Cools one 3.5 W module through a window in a cage roof. Target: module under 70 °C in 35 °C air, 2.5 m/s front to back. Cages need 400,000 a year at low cost.

Datum (mm): port centreline, roof's upper face, y back from a point 35.7 behind the mouth.

- Window 13.4 wide from y −16.7; a module stop at y 11.9 ends the room. Roof 0.25 thick.
- The module slides in from the front, its top at −0.65 ±0.2, and must lift the sink by itself.
- Roof loops, 0.7 high, at y −21.05 can stop forward travel.
- Bent tabs, 0.25 high, lie on the roof beyond x ±8.2.
- Spring tongues press at height 1.2: y −18.3, x ±5.4; y 19.1, x ±4.4.
- Clip rails at height 2.6, outside x ±8.2, limit the lift to 0.6. A strap crosses at y 15 to 15.8.
- Two light rods fill x ±1.4 above height 3.65.
- Neighbours at 19 pitch; top at most 16 above the roof.

Low cost at this volume points to extruded aluminium, 6063-T6, black anodised. I extrude it across the port, so that ledges, base, ramp and boss are all in the section. Cross-cuts then open the fins to the air and leave 72 pins, 1 square and 10.55 high.

Pins and base give about 3,650 mm². At an assumed 50 W/m²K that is a 19 K rise, which leaves 16 K for the dry contact and warmed air.

The boss hangs 0.95 below the roof's upper face, so a nominal module lifts it by 0.3. Its ramp climbs 0.7 over 1.2 and starts level with the roof's underside, so no module can butt against it.

The front ledge ends at y −21, 0.05 from the loops. The boss has 0.1 in its window, so the ledge stops first and the lifted ramp stays off the window's edge.

The middle pin columns stand 3.2 apart for the light rods. Rebates 0.35 high clear the roof tabs.

CAD program (CadQuery, mm):

```python
"""Heat sink. Its origin lies in the face that sits on the roof."""

import cadquery as cq

T = 0.25
PORT_H = 8.9
BOARD = 2.05
FLOOR = BOARD + 2 * T  # the module lies on it
MODULE_H = 8.5
CEILING = FLOOR + PORT_H
ROOF = CEILING + T
SIDES = (-1, 1)
LATCH_TIP = 17.7
STOP_Y = LATCH_TIP + 29.9
WINDOW_Y, WINDOW_W = 19, 13.4  # under each sink
SINK_Y, SINK_W, SINK_H, SINK_FRONT, SINK_REAR = 35.7, 18, 13.5, -21, 23
LEDGE_T, BASE_T = 1.2, 2
SEAT_W, REBATE = 15.6, 0.35  # its edges clear the bent tabs on the roof
FIN, ROWS, ROW_PITCH, COLUMN_X, COLUMN_PITCH = 1, 12, 3, 2.1, 2.75
FIELD = (ROWS - 1) * ROW_PITCH + FIN
COLUMNS = sorted(side * (COLUMN_X + i * COLUMN_PITCH) for side in SIDES for i in range(3))
LIFT = 0.3
BOSS_PLAY, RAMP_L, HEEL = 0.1, 1.2, 0.2  # the ramp begins level with the ceiling
BOSS_W, BOSS_H = WINDOW_W - 2 * BOSS_PLAY, ROOF - FLOOR - MODULE_H + LIFT

length, middle = SINK_REAR - SINK_FRONT, (SINK_FRONT + SINK_REAR) / 2
front, rear = WINDOW_Y + BOSS_PLAY - SINK_Y, STOP_Y - BOSS_PLAY - SINK_Y
rows = [(i - (ROWS - 1) / 2) * ROW_PITCH for i in range(ROWS)]

seat = cq.Workplane("XY").center(0, middle).rect(SEAT_W, length).extrude(REBATE)
ledges = (
    cq.Workplane("XY", origin=(0, middle, REBATE))
    .rect(SINK_W, length)
    .extrude(LEDGE_T - REBATE)
)
base = cq.Workplane("XY", origin=(0, 0, REBATE)).rect(SINK_W, FIELD).extrude(BASE_T - REBATE)

# ramped boss
boss = (
    cq.Workplane("YZ")
    .polyline([
        (front, 0), (front, -T), (front + RAMP_L, -BOSS_H), (rear - HEEL, -BOSS_H),
        (rear, HEEL - BOSS_H), (rear, 0),
    ])
    .close()
    .extrude(BOSS_W / 2, both=True)
)

fins = (
    cq.Workplane("XY", origin=(0, 0, BASE_T))
    .pushPoints([(x, y) for x in COLUMNS for y in rows])
    .rect(FIN, FIN)
    .extrude(SINK_H - BOSS_H - BASE_T)
)

result = seat.union(ledges).union(base).union(boss).union(fins)
```
